A robot vacuum cleaner has a domed top made of separate show panels. This one surrounds the round display. Datum: body centre, x right, y forward, z above the floor.

- Sits on the shell's deck at z 77.5.
- Top face follows a sphere of radius 2,500 with its summit at z 86.
- The seam to the next panel is 0.8 wide. Its middle line is an arc of radius 99 with a rear notch 41 wide, which ends in a half circle about (0, −48.3); the tips have a radius of 16.
- Display ring at (0, 35.5): 107.4 across, with a flange 113.4 across whose top is at z 79.3. The panel must hold this flange down.
- The deck has 2.5 mm holes at (±72, 35) and (±50, −55), reached from below, with 2 mm of deck over the screw heads.
- Nothing may show from above; it is leant on and wiped.
- 60,000 a year.

The panel must look clean from above and clamp a ring below, so everything that holds it hangs from its underside. I mould it in ABS and paint it; the gate lies at the rim's foot, where the seam hides it.

The roof is 2.4 mm thick under the dome, and the outer rim is 1.6 mm where it stands on the deck. The rim keeps 0.4 mm from the seam's middle line, so two neighbours share the 0.8 gap. A 0.6 mm round softens the edges along it.

Around the 108 mm display opening, a collar 1.7 mm thick comes down to z 79.3 and stops on the ring's flange. It is cut short there so that the flange has room beneath.

Four bosses of 5 mm stand over the deck's holes. Their 1.8 mm pilots are 5.4 deep, so a 2.2 x 6.5 thread-forming screw, which enters by 4.5 mm, doesn't reach the end and mark the show face.

The part in FreeCAD (millimetres):

```python
"""Horseshoe panel."""

import FreeCAD as App
import Part
from FreeCAD import Vector
from math import atan2, cos, degrees, radians, sin, sqrt, tan

DRAFT = 0.6
CROWN, CROWN_R = 86, 2500  # height and radius of the domed top
DECK = 77.5  # seat of the panels
SEAM = 0.8
PANEL_WALL = 2.4
RING_R, SHOE_R, NOTCH_HALF, TIP_R = 133, 99, 20.5, 16
DISPLAY = (0, 35.5)
BEZEL_R = 53.7
BUTTON = (0, -48.3)
TRIM_FLANGE = DECK + 1.8
BLEND = 0.6
SIDES = (-1, 1)
PILOT_S = 1.8


def polar(r, angle, centre=(0, 0)):
    return centre[0] + r * cos(radians(angle)), centre[1] + r * sin(radians(angle))


def both(*points):
    """The points on the left and on the right."""
    return [(side * x, y) for side in SIDES for x, y in points]


SHOE_SCREWS = both((72, 35), (50, -55))


def horseshoe(grow, z):
    """The seam between the two top panels, moved outward by grow."""
    r, half, tip = SHOE_R + grow, NOTCH_HALF - grow, TIP_R + grow
    centre = (NOTCH_HALF + TIP_R, -sqrt((SHOE_R - TIP_R) ** 2 - (NOTCH_HALF + TIP_R) ** 2))
    x, y = polar(r, degrees(atan2(centre[1], centre[0])))
    low = polar(tip, -120, centre)

    def line(a, b):
        return Part.LineSegment(Vector(*a, z), Vector(*b, z)).toShape()

    def arc(a, b, c):
        return Part.Arc(Vector(*a, z), Vector(*b, z), Vector(*c, z)).toShape()

    return Part.Wire([
        line((half, BUTTON[1]), (half, centre[1])),
        arc((half, centre[1]), low, (x, y)),
        arc((x, y), (0, r), (-x, y)),
        arc((-x, y), (-low[0], low[1]), (-half, centre[1])),
        line((-half, centre[1]), (-half, BUTTON[1])),
        arc((-half, BUTTON[1]), (0, BUTTON[1] + half), (half, BUTTON[1])),
    ])


def pad(grow, z0, z1):
    """A horseshoe drawn at z0 and raised to z1, narrowing by the draft angle."""
    inset = (z1 - z0) * tan(radians(DRAFT))
    return Part.makeLoft([horseshoe(grow, z0), horseshoe(grow - inset, z1)], True, True)


def discs(d, points, z0, z1):
    """Round solids from z0 up to z1, widening by the draft angle."""
    r, h = d / 2, z1 - z0
    return [Part.makeCone(r, r + h * tan(radians(DRAFT)), h, Vector(x, y, z0)) for x, y in points]


def pilot(d, points, z0, z1, lead=0.3):
    """Straight holes for thread-forming screws, with a lead-in chamfer at z0."""
    holes = []
    for x, y in points:
        mouth = Part.makeCone(d / 2 + lead, d / 2, lead, Vector(x, y, z0))
        holes.append(Part.makeCylinder(d / 2, z1 - z0, Vector(x, y, z0)).fuse(mouth))
    return holes


def crown(r):
    return CROWN - CROWN_R + sqrt(CROWN_R**2 - r**2)


def under_crown(below=0):
    # Lying on its side, so that the poles and the seam stay clear of the dome
    ball = Part.makeSphere(CROWN_R - below)
    ball.Placement = App.Placement(Vector(0, 0, CROWN - CROWN_R), App.Rotation(Vector(0, 1, 0), 90))
    return ball


def seam_edges(panel):
    """The edges between a panel's domed face and its sides."""
    return [e for e in panel.Edges if e.BoundBox.ZMin > crown(RING_R) - 0.3]


room = pad(-SEAM / 2 - 1.6, DECK, CROWN)
room = room.cut(discs(2 * BEZEL_R + 4, [DISPLAY], TRIM_FLANGE, CROWN))
room = room.common(under_crown(PANEL_WALL))
room = room.cut(discs(5, SHOE_SCREWS, DECK, CROWN))

panel = pad(-SEAM / 2, DECK, CROWN)
panel = panel.cut(discs(2 * BEZEL_R + 0.6, [DISPLAY], DECK, CROWN))
panel = panel.common(under_crown())
panel = panel.makeFillet(BLEND, seam_edges(panel))
panel = panel.cut(room)
panel = panel.cut(pilot(PILOT_S, SHOE_SCREWS, DECK, DECK + 5.4))

result = panel
Part.show(result)
```
